We need 8,000 a year of the leaf that presses on the device side of a 100 mm wafer in hand tweezers, touching no more than 25 mm² of it. From the tip, and outward from the heel joint's plane, it is joined to the opposite leaf at 114 and 122 mm on a flat lap from 111 to 125 mm, with an R5 end; its pressing face stands 1.7 mm out at the tip at rest, falls 1.6° toward the heel, and closes by 4.4 mm on a flat plate 12 mm wide, from which a stop rises 2.5 mm at 5.5 to 5.7 mm. The next wafer in the cassette lies 4.2 mm above the pressed face and reaches back to 5.5 mm; a finger pinches at 67 mm, 3 N at most to close, and 70 N puts 7 N on the wafer, in water or solvent.

Two heights fix this jaw: it must pass over a 2.5 mm stop and under a wafer 4.2 mm up. A 3 mm inward step in 0.5 mm metal puts its top at about 3.5 mm and clears both. The step slopes at 75° and ends 4.7 mm from the tip, about 1 mm ahead of the stop.

A plain 12 mm edge would touch 37 mm². Three slots leave four fingers, 1.65 mm wide and 3.1 mm long, which touch about 20 mm². The slots end just before the bend, on flat metal. The outer corners are rounded to R0.8.

The leaf is 316L strip, coined cold to 0.55 mm at the spring and 1.9 mm at the grip, so it shuts with about 1.6 N yet barely bends ahead of the grip. Neck and arm taper together, which keeps stress near 15 MPa per newton at the tip, or about 110 MPa at 7 N.

The part in build123d (millimetres):

```python
"""Finger leaf."""

from math import copysign, radians, tan
from build123d import *

LENGTH = 125
HEAD_W, HEAD_X = 12, 9.5
HEEL_R = 5
HEEL_X = LENGTH - HEEL_R
TRIM = 1  # flash round the outline, cut off
EDGE = [(14, 2, 12), (26, 1.6, 100), (66, 4.3, 200), (92, 3.9, 200), (118, HEEL_R, 60)]
GRIP_X, GRIP_L = 67, 39
GROOVES, GROOVE_R, GROOVE_DEPTH = 39, 0.3, 0.15
ROOT_X, SET, SET_R = 104, 3.3, 250
BOW, BOW_R = 1.1, 100  # the arm turns back at mid grip, so that the grips stay apart on a clamped wafer
JAW_T, NECK_T, GRIP_T, SPRING_T = 0.5, 1.6, 1.9, 0.55
GRIP_FROM, GRIP_TO, SPRING_X = 46, 88, 96
BACK = [(HEAD_X, JAW_T, 20), (21, NECK_T, 100), (GRIP_FROM, GRIP_T, 50), (GRIP_X, GRIP_T, BOW_R + GRIP_T),
        (GRIP_TO, GRIP_T, 10), (SPRING_X, SPRING_T, 20)]
FINGER_STEP = (4.7, -3, 75)  # inward; shut on a wafer, its shoulder clears the next one in the cassette by 0.6
BEND_R = 0.5
TOE = 0.6  # each jaw leans in at its tip, and springs flat on the wafer at the working pinch of 7 to 10 N
CORNER_R, OUTER_FINGER_R = 0.3, 0.8
FINGERS, FINGER_W, FINGER_L = 4, 1.65, 3.1  # the slots end square, on the flat before the bend
FINGER_PITCH = (HEAD_W - FINGER_W) / (FINGERS - 1)


def arm(x, z):
    """A point of the straight leaf in side view, after the bow and the set have turned it."""
    middle, root = Vector(GRIP_X, 0), Vector(ROOT_X, 0)
    bowed = middle + (Vector(x, z) - middle).rotate(Axis.Z, BOW if x < GRIP_X else 0)
    return root + (bowed - root).rotate(Axis.Z, -SET)


def jaw(step_x, height, angle):
    """Tip, foot and knee of a jaw on its inner and on its outer face, and the inner face's bend radii."""
    foot = step_x - abs(height) / tan(radians(angle))
    shift = copysign(JAW_T * tan(radians(angle / 2)), height)
    tip = height - (foot + TRIM) * tan(radians(TOE))
    inner = [arm(-TRIM, tip), arm(foot, height), arm(step_x, 0)]
    outer = [arm(-TRIM, tip + JAW_T), arm(foot + shift, height + JAW_T), arm(step_x + shift, JAW_T)]
    return inner, outer, sorted([BEND_R, BEND_R + JAW_T], reverse=height < 0)


def side_view(inner_jaw, outer_jaw, bends, end=LENGTH + TRIM):
    """The section along a leaf, with its grooves, running past both ends."""
    with BuildSketch() as side:
        with BuildLine():
            inner = FilletPolyline(*inner_jaw, arm(GRIP_X, 0), (ROOT_X, 0), (end, 0),
                                   radius=[*bends, BOW_R, SET_R + SPRING_T])
            outer = FilletPolyline(*outer_jaw, *[arm(x, t) for x, t, _ in BACK], (ROOT_X, SPRING_T), (end, SPRING_T),
                                   radius=[*bends[::-1], *[r for _, _, r in BACK], SET_R])
            Line(inner @ 0, outer @ 0)
            Line(inner @ 1, outer @ 1)
        make_face()
        with Locations([arm(GRIP_X + GRIP_L * (i / (GROOVES - 1) - 0.5), GRIP_T + GROOVE_R - GROOVE_DEPTH)
                        for i in range(GROOVES)]):
            Circle(GROOVE_R, mode=Mode.SUBTRACT)
    return side.sketch


def plan_view(slotted):
    """The outline of a leaf, plain at the tip or slotted into fingers."""
    with BuildSketch() as plan:
        with BuildLine():
            FilletPolyline((0, 0), (0, HEAD_W / 2), (HEAD_X, HEAD_W / 2), radius=OUTER_FINGER_R if slotted else CORNER_R)
            FilletPolyline((HEAD_X, HEAD_W / 2), *[(x, y) for x, y, _ in EDGE], (HEEL_X, HEEL_R),
                           radius=[r for _, _, r in EDGE])
            CenterArc((HEEL_X, 0), HEEL_R, 0, 90)
            mirror(about=Plane.XZ)
        make_face()
        if slotted:
            with GridLocations(0, FINGER_PITCH, 1, FINGERS - 1):
                RectangleRounded(2 * FINGER_L, FINGER_PITCH - FINGER_W, CORNER_R, mode=Mode.SUBTRACT)
            fillet(plan.vertices().group_by(Axis.X)[0].sort_by(Axis.Y)[1:-1], CORNER_R)
    return plan.sketch


step = FINGER_STEP
slotted = True

side, plan = side_view(*jaw(*step)), plan_view(slotted)
with BuildPart() as part:
    extrude(Plane.XZ * side, amount=HEAD_W, both=True)
    extrude(plan, amount=HEAD_W, both=True, mode=Mode.INTERSECT)

result = part.part
```
